On a wheelchair simulator, this piece is the right rear quarter of the deck and also carries two rollers under the chair's drive wheel. Distances are behind the deck's centre / out from its centre seam. It lies on 40 mm beams centred 98 and 480 out and 476 behind, on a 20 mm wide bar under the seam and, behind the rollers, on an angle that reaches from the rear beam to 396 behind, between 156 and 362 out. It may reach from 127.5 to 500 behind and 6 to 500 out. Two M8 knobs, at 420/480 and 335/98, and an M6 screw at 390/480 hold it to the beams. The roller axes lie 25 mm below the deck top: one at 346 behind, the other at seven places from 281 to 161, 20 apart. Their fixed spindles are 332 long, 14 in diameter with 8 mm flats, centred 284.5 out, and drop in from above. A wheel puts 858 N on one roller and, while boarding, on the sheet behind the rollers. A 323 mm tie bar crosses at 300 behind, 64 below the top, with two M4, 10 apart, at each end. Also needed are hinge screws (M4) at 22 out, from 186 to 426 behind, 60 apart; strap-track screws (M6) at 476/152.4 and 476/304.8; belt-guard screws (M6) at 332/480 and 360/480; and a belt access hole near 422/432. Three a year.

Three a year rules out a pressed part, and separate bearing blocks would add pieces to align. I cut the panel from 2 mm S355 by laser and fold both sides of the roller bay down, so deck and roller supports are one sheet.

The folded faces stand 323 mm apart, the length of the tie bar. Each has eight open notches 8.3 mm wide. The spindle's 8 mm flats can't turn in them, and the notch floor is cut to the 14 mm round. The notches run up through the bend, so a roller lifts straight out. Of the wheel's 858 N about half reaches each end, and 14 mm of flange remains under each notch.

Longer tabs reach down to the tie bar, which keeps the flanges from spreading. Slots at the rear corners of the bay relieve the bends. Behind the bay the sheet would overhang the rear beam by 64 mm; the angle beneath carries the boarding wheel there and leaves only 4 mm free. A 36 mm square window gives access to the belt. Powder coating follows the folding.

The part in CadQuery (millimetres):

```python
"""Right rear panel.

x runs forward from the deck's centre and y to the left from the seam, so this half lies at negative y.
z = 0 is the sheet's underside, 2 below the deck top; DECK_Z, ROLLER_Z, TIE_BAR_Z and TIE_TAB_Z are heights above the floor.
"""

import math

import cadquery as cq

SIDES = (-1, 1)  # right, left
DECK, DECK_Z, SHEET = 1000, 110, 2
PROFILE = 40
CAP = 4
FRAME_TOP = DECK_Z - SHEET
SIDE_Y, INNER_Y = (DECK - PROFILE) / 2, 98
END_X = DECK / 2 - CAP - PROFILE / 2
CLEAR = {3: 3.4, 4: 4.5, 5: 5.5, 6: 6.6, 8: 9}  # clearance holes
SEAM, SEAM_GAP = 6, 1  # half the gap between the halves; gap between strips
STRIP_X = (-127, -81, -11, 59, 129)  # the seams
BAY_REAR = -392
BAY_IN = 123
BAY_OUT = 446
BAY_FLANGE = 46
BAY_RELIEF = 4
NOTCH_X, NOTCH_PITCH, NOTCHES, NOTCH_W, NOTCH_IN = -281, 20, 7, 8.3, 5
WINDOW_X, WINDOW_Y, WINDOW = -422, 432, 36
PANEL_SLOTS = [(-401, INNER_Y, 28, 0), (-181, 55, 42, 90)]  # middle, length, angle
PANEL_SLOT_W, SPARE_HOLE = 7, 5
KNOBS = [(-420, SIDE_Y), (-335, INNER_Y)]
REAR_PANEL_SCREW, REAR_SPARE = (-390, SIDE_Y), (-446, INNER_Y)
HINGE_HOLE_Y = 22
HINGE_PITCH = 60
REAR_HINGE_HOLES = [-426 + k * HINGE_PITCH for k in range(5)]
RAIL_PITCH = 25.4
REAR_RAIL_SCREWS = [side * k * RAIL_PITCH for side in SIDES for k in (6, 12)]
ROLLER_X = -346
ROLLER_Z = 85
SPINDLE_END = 14
TIE_BAR_X = -300
TIE_BAR_Z = 46
TIE_BAR_HOLES = 10
TIE_TAB_W, TIE_TAB_Z = 24, 32
GUARD_SCREWS = [(ROLLER_X + side * 14, SIDE_Y) for side in SIDES]


def rounded_rect(x, y, length, width, r, angle=0):
    """A rectangle with rounded corners, by its middle."""
    place = cq.Location(cq.Vector(x, y, 0), cq.Vector(0, 0, 1), angle)
    return cq.Sketch().rect(length, width).vertices().fillet(r).moved(place)


def flange(x, y, way, length, height, t):
    """A right-angled bend of radius t and its leg, folded down from the sheet's top. way: 1 or -1, outward along y."""
    c = math.sqrt(0.5)

    def p(out, down):
        return (y + way * out, SHEET - down)

    return (
        cq.Workplane("YZ", origin=(x, 0, 0))
        .moveTo(*p(0, 0))
        .threePointArc(p(2 * t * c, 2 * t * (1 - c)), p(2 * t, 2 * t))
        .lineTo(*p(2 * t, height))
        .lineTo(*p(t, height))
        .lineTo(*p(t, 2 * t))
        .threePointArc(p(t * c, t * (2 - c)), p(0, t))
        .close()
        .extrude(length)
    )


def panel_holes(screws, hinge=(), spare=()):
    """Screw holes, the hinge's holes and spare holes."""
    return (
        cq.Workplane()
        .pushPoints(screws).circle(CLEAR[6] / 2).extrude(SHEET)
        .pushPoints([(x, HINGE_HOLE_Y) for x in hinge]).circle(CLEAR[4] / 2).extrude(SHEET)
        .pushPoints(spare).circle(SPARE_HOLE / 2).extrude(SHEET)
    )


def make_left_rear_panel():
    front, bend = STRIP_X[0] - SEAM_GAP / 2, 2 * SHEET
    start = BAY_REAR + BAY_RELIEF
    bay_y = (BAY_IN + BAY_OUT) / 2

    panel = (
        cq.Workplane(origin=(-DECK / 2, SEAM, 0))
        .box(front + DECK / 2, DECK / 2 - SEAM, SHEET, centered=False)
        .edges("|Z").fillet(1)
    )
    bay = cq.Workplane(origin=(BAY_REAR, BAY_IN - bend, 0)).box(
        DECK, BAY_OUT - BAY_IN + 2 * bend, SHEET, centered=False
    )
    reliefs = (  # bend reliefs
        cq.Workplane(origin=(BAY_REAR + BAY_RELIEF / 2, bay_y, 0))
        .slot2D(BAY_OUT - BAY_IN + 2 * (bend + BAY_RELIEF), BAY_RELIEF, 90)
        .extrude(SHEET)
    )
    openings = (
        cq.Workplane()
        .placeSketch(
            rounded_rect(WINDOW_X, WINDOW_Y, WINDOW, WINDOW, 3),  # the belt's tension is tried through it
            *[rounded_rect(x, y, length, PANEL_SLOT_W, 1, angle) for x, y, length, angle in PANEL_SLOTS],
        )
        .extrude(SHEET)
    )
    knobs = cq.Workplane().pushPoints(KNOBS).circle(CLEAR[8] / 2).extrude(SHEET)
    holes = panel_holes(
        [REAR_PANEL_SCREW, *GUARD_SCREWS] + [(-END_X, y) for y in REAR_RAIL_SCREWS if y > 0],
        REAR_HINGE_HOLES,
        [REAR_SPARE],
    )
    panel = panel.cut(bay).cut(reliefs).cut(openings).cut(knobs).cut(holes)

    for y, way in ((BAY_IN - bend, 1), (BAY_OUT + bend, -1)):
        panel = panel.union(flange(start, y, way, front - start, BAY_FLANGE, SHEET))

    tab = rounded_rect(TIE_BAR_X, TIE_TAB_Z - FRAME_TOP + BAY_FLANGE / 2, TIE_TAB_W, BAY_FLANGE, 4)
    for y in (BAY_IN, BAY_OUT + SHEET):  # the tie bar's tabs
        panel = panel.union(cq.Workplane("XZ", origin=(0, y, 0)).placeSketch(tab).extrude(SHEET))

    r, w = SPINDLE_END / 2, NOTCH_W / 2
    floor = -math.sqrt(r**2 - w**2)
    notch = (  # its floor is cut to the spindle's round
        cq.Workplane("XZ", origin=(0, bay_y, 0))
        .moveTo(-w, floor)
        .threePointArc((0, -r), (w, floor))
        .lineTo(w, BAY_FLANGE)
        .lineTo(-w, BAY_FLANGE)
        .close()
        .extrude((BAY_OUT - BAY_IN) / 2 + NOTCH_IN, both=True)
    )
    for x in [ROLLER_X] + [NOTCH_X + k * NOTCH_PITCH for k in range(NOTCHES)]:
        panel = panel.cut(notch.translate((x, 0, ROLLER_Z - FRAME_TOP)))

    tie_bar_holes = (
        cq.Workplane("XZ")
        .pushPoints([(TIE_BAR_X, TIE_BAR_Z - FRAME_TOP + side * TIE_BAR_HOLES / 2) for side in SIDES])
        .circle(CLEAR[4] / 2)
        .extrude(-DECK)
    )
    return panel.cut(tie_bar_holes)


result = make_left_rear_panel().mirror("XZ")
```
